Retained samples, 200 x 65 mm and up to 12 mm thick, lie flat in a rack inside a machine. This part is one of its shelves. It spans two upright stainless steel side plates, 230 mm apart between their inner faces and 80 mm deep, with a closed back at their rear edges. Shelves follow each other every 28 mm and are loaded from the open front. A sample weighs about 0.2 kg, but a hand may lean on a shelf with 50 N. The room is dry and clean, and loose paint would be a nuisance. With 28 in each rack, the year's need is 560.

At 560 a year a laser-cut blank with a single fold is the cheapest shelf I can make. I use 1.5 mm stainless sheet, which can be welded to the side plates and left unpainted.

A flat strip of that thickness would sag 3 mm in the middle under 50 N. Folding the front edge down to a 12 mm lip raises the second moment from 22 to about 670 mm⁴, and the sag falls to 0.1 mm where a hand leans on the front edge. The rear edge is free and far from the lip: there 50 N twist the shelf and still press it down by about 2 mm, from which it springs back. The lip also gives the hand a rounded edge. Below it 28 - 12 = 16 mm stay open, enough for a 12 mm sample.

The shelf is 230 mm long, to meet both side plates, and 78 mm deep. The 2 mm left at the rear keep it off the back plate, so small errors in placing the shelves do not push the back out of line.

The part in FreeCAD (millimetres):

```python
"""Rack slat."""

import math

import FreeCAD as App
import Part
from FreeCAD import Vector

SKIN = 1.5
SKIN_R = 1.5
RACK_DX = 275 - 45
RACK_DY = 460 - 380
SLAT_LIP = 12


def bend(r):
    """A quarter bend in (y, z), from the lip to the top."""
    c = SKIN_R + SKIN
    d = r * math.sqrt(0.5)
    return Part.Arc(Vector(x, c - r, -c), Vector(x, c - d, -c + d), Vector(x, c, -c + r)).toShape()


# The section of the bent sheet in (y, z), extruded along x
x = -RACK_DX / 2
y_end = RACK_DY - 2
outer = bend(SKIN_R + SKIN)
inner = bend(SKIN_R)
outer_low, outer_top = Vector(x, 0, -SKIN_R - SKIN), Vector(x, SKIN_R + SKIN, 0)
inner_low, inner_top = Vector(x, SKIN, -SKIN_R - SKIN), Vector(x, SKIN_R + SKIN, -SKIN)

section = Part.Wire([
    Part.makeLine(Vector(x, 0, -SLAT_LIP), outer_low),
    outer,
    Part.makeLine(outer_top, Vector(x, y_end, 0)),
    Part.makeLine(Vector(x, y_end, 0), Vector(x, y_end, -SKIN)),
    Part.makeLine(Vector(x, y_end, -SKIN), inner_top),
    inner,
    Part.makeLine(inner_low, Vector(x, SKIN, -SLAT_LIP)),
    Part.makeLine(Vector(x, SKIN, -SLAT_LIP), Vector(x, 0, -SLAT_LIP)),
])
slat = Part.Face(section).extrude(Vector(RACK_DX, 0, 0))

result = slat
Part.show(result)
```
